In a camera gimbal this arm hangs from the pan shaft and carries the roll drive with everything beyond it, about 1.4 kg, or 27 N in a 2 g landing; 3,000 a year. From the centre of the shaft's lower end (20 mm diameter, three M3 threads on a 14 mm circle, leads coming down its middle), the roll drive's vertical mounting face is 80.5 mm back and its axis 120.5 mm down, with a 37 mm neck passing forward through the arm and four M3 threads on a 46 mm circle. Round the shaft, the pan drive's fixed neck, 37 mm outside and 29 mm inside, ends 0.5 mm above the shaft's end, and the bearing in it lies 2.5 mm above that end. A yoke 22 mm high turns on that axis, between 22.5 and 28.5 mm ahead of the face, and must be stopped at 30° either way; a controller of 29 x 15 x 15 mm also needs a place.

The arm must be stiff, because any flexing shows in the picture, and it joins two machined faces at right angles. I die-cast it in A380 and machine only the seats and holes. The beam is 19 mm wide and pocketed from both sides to a 3 mm web, which keeps the metal in the edges, where bending needs it.

At the top, a recess 2 mm deep centres the shaft, and a 7 mm hole passes the leads. At the bottom, a 57 mm flange takes the roll drive. All screws are countersunk into the arm, so that the leads, which turn back to the controller just under the shaft, rub on no tall heads. The yoke passes 16 mm ahead of the roll drive's screws.

The controller sits in a box cast into the beam behind the shaft, where its walls also stiffen the bend. Over the yoke I add a brow 24 mm wide. Its edges lie 19.6 mm above the roll axis, where the yoke's top meets them at 30°.

CAD program (FreeCAD, mm):

```python
"""Pan arm."""

import math

import FreeCAD as App
import Part
from FreeCAD import Vector

M3_CLEAR = 3.4
LEAD_IN = 0.5
RAIL_Z = 444
RAIL_CLAMP_FOOT = 17
DAMPER_H = 15
FLOAT_PLATE = 3
FIXED_Z = RAIL_Z - RAIL_CLAMP_FOOT
PAN_Z, TILT_Z = FIXED_Z + DAMPER_H + FLOAT_PLATE, 302  # face that the pan motor stands on; tilt and roll axes
BIG = dict(shaft=20, neck=37, bore=8, pcd=46, end_pcd=14, end=-22.5)
PILOT_L = 2
ROLL_Y = 80.5
FLANGE = 6
PAN_ARM_HALF = 9.5
PAN_HEAD = 6
YOKE_WALL = 6
YOKE_HALF = 11
ROLL_STOP = 30
BROW_HALF = 12
PAN_ARM_Z = PAN_Z + BIG["end"]
ALONG = App.Placement(Vector(0, 0, 0), App.Rotation(Vector(1, 1, 1), 120))  # sketch in y and z, normal +x


def polar(r, angle):
    return r * math.cos(math.radians(angle)), r * math.sin(math.radians(angle))


def circle_of(pcd, count, start=0):
    return [polar(pcd / 2, start + 360 * k / count) for k in range(count)]


def outline(corners, inset=0, z=0):
    """A wire at height z through corners (x, y) or (x, y, radius), drawn smaller all round by inset."""
    if sum(a[0] * b[1] - a[1] * b[0] for a, b in zip(corners, [*corners[1:], corners[0]])) < 0:
        corners = corners[::-1]
    bends = []
    for k, corner in enumerate(corners):
        before, here, after = (Vector(p[0], p[1], z) for p in (corners[k - 1], corner, corners[(k + 1) % len(corners)]))
        back, on = (before - here).normalize(), (after - here).normalize()
        half, middle, convex = back.getAngle(on) / 2, (back + on).normalize(), math.copysign(1, on.cross(back).z)
        here = here + middle * (convex * inset / math.sin(half))
        r = max(corner[2] - convex * inset, 0.5) if len(corner) > 2 and corner[2] else 0
        bends.append((here + back * (r / math.tan(half)), here + middle * (r / math.sin(half) - r), here + on * (r / math.tan(half))))
    edges = []
    for (start, middle, end), following in zip(bends, [*bends[1:], bends[0]]):
        if (end - start).Length > 1e-6:
            edges.append(Part.Arc(start, middle, end).toShape())
        if (following[0] - end).Length > 1e-6:
            edges.append(Part.LineSegment(end, following[0]).toShape())
    return Part.Wire(edges)


def rect(x0, x1, y0, y1, r=0):
    return [(x0, y0, r), (x1, y0, r), (x1, y1, r), (x0, y1, r)]


def prism(corners, start, end, draft, inset=0, on=ALONG):
    """The outline drawn out along the plane's normal; it narrows from start to end."""
    narrowed = inset + abs(end - start) * math.tan(math.radians(draft))
    solid = Part.makeLoft([outline(corners, inset, start), outline(corners, narrowed, end)], True, True)
    return solid.transformed(on.toMatrix())


def both(corners, start, end, draft, inset=0):
    """The prism and its like on the other side of the plane."""
    return [prism(corners, side * start, side * end, draft, inset) for side in (1, -1)]


def lathed(profile, on=App.Placement()):
    """The solid that corners (radius, height) sweep about the plane's normal."""
    points = [Vector(r, 0, h) for r, h in profile]
    face = Part.Face(Part.makePolygon([*points, points[0]]))
    return face.revolve(Vector(0, 0, 0), Vector(0, 0, 1), 360).transformed(on.toMatrix())


def seat_room(d, mouth, floor, on=App.Placement()):
    """What a bore takes away, with the lead-in chamfer at its mouth."""
    return lathed([(0, mouth), (d / 2 + LEAD_IN, mouth), (d / 2, mouth + math.copysign(LEAD_IN, floor - mouth)), (d / 2, floor), (0, floor)], on)


ROLL_AXIS = App.Placement(Vector(0, ROLL_Y, TILT_Z - PAN_ARM_Z), App.Rotation(Vector(1, 1, 1), -120))  # in the pan arm's coordinates, normal +y
CONTROL_BOX, PAN_BROW_Y = (15, 51, -32, -4.5), ROLL_Y + BIG["end"] - YOKE_WALL
HUB_SEAT, FLANGE_SEAT, PILOT_D, LEAD_WAY = 6.6, 6.2, BIG["shaft"] + 0.06, BIG["bore"] - 1  # depth to the tops of the countersunk screws


def sunk_screws(places, depth, on=App.Placement()):
    """Holes for M3 screws that come from below the plane, their heads flush at that depth."""
    profile = [(0, 0), (M3_CLEAR / 2, 0), (M3_CLEAR / 2, 1.66 - depth), (4.36, -depth - 1), (0, -depth - 1)]
    return [lathed(profile, on * App.Placement(Vector(x, y, 0), App.Rotation())) for x, y in places]


def shaft_seat(arm):
    arm = arm.cut(seat_room(PILOT_D, PILOT_L, 0)).removeSplitter()
    arm = arm.cut(Part.makeCylinder(LEAD_WAY / 2, HUB_SEAT + 2, Vector(0, 0, -HUB_SEAT - 2))).removeSplitter()
    return arm.cut(sunk_screws(circle_of(BIG["end_pcd"], 3, -90), HUB_SEAT)).removeSplitter()


def motor_seat(arm, on):
    arm = arm.cut(seat_room(BIG["neck"] + 0.04, 0, -FLANGE - 2, on)).removeSplitter()
    return arm.cut(sunk_screws(circle_of(BIG["pcd"], 4, 45), FLANGE_SEAT, on)).removeSplitter()


def pan_arm_casting():
    """The origin is the end of the pan shaft."""
    low = ROLL_AXIS.Base.z + 24
    beam = [(6, -0.5), (44, -0.5, 20), (ROLL_Y - 0.5, -34, 30), (ROLL_Y - 0.5, low), (ROLL_Y - 16, low), (ROLL_Y - 16, -39, 20), (40, -16, 10), (6, -PAN_HEAD)]
    y0, y1, z0, z1 = CONTROL_BOX
    lean = math.radians(ROLL_STOP)
    brow = ROLL_AXIS.Base.z + (YOKE_HALF + BROW_HALF * math.sin(lean)) / math.cos(lean) - BROW_HALF * math.tan(math.radians(2))

    right, left = both(beam, 0, PAN_ARM_HALF, 2)
    arm = right.fuse(left).removeSplitter()
    arm = arm.cut(both([(57, -12.4), *beam[2:6], (48, -23.6)], PAN_ARM_HALF, 1.5, 2, 2.8)).removeSplitter()
    arm = arm.fuse(both(rect(y0, y1, z0, z1, 4), 0, 14.5, 2)).removeSplitter()
    room = rect(y0 + 2.6, y1 - 2.6, z0 + 2.6, z1 - 2.6, 2)
    arm = arm.cut(prism(room, 14.5, -1.2, 2)).removeSplitter()  # for the controller
    arm = arm.cut(prism(room, -14.5, -4, 2)).removeSplitter()
    arm = arm.fuse(lathed([(0, -PAN_HEAD - 0.6), (11.8, -PAN_HEAD + 0.4), (11.8, PILOT_L), (0, PILOT_L)])).removeSplitter()
    arm = arm.fuse(both(rect(PAN_BROW_Y, ROLL_Y - FLANGE + 1.5, brow, low + 1.5, 1), 0, BROW_HALF, 2)).removeSplitter()
    return arm.fuse(lathed([(0, -FLANGE - 1.5), (28.5, -FLANGE + 0.5), (28.5, 0), (0, 0)], ROLL_AXIS)).removeSplitter()


arm = pan_arm_casting()
arm = shaft_seat(arm)
arm = motor_seat(arm, ROLL_AXIS)

result = arm
Part.show(result)
```
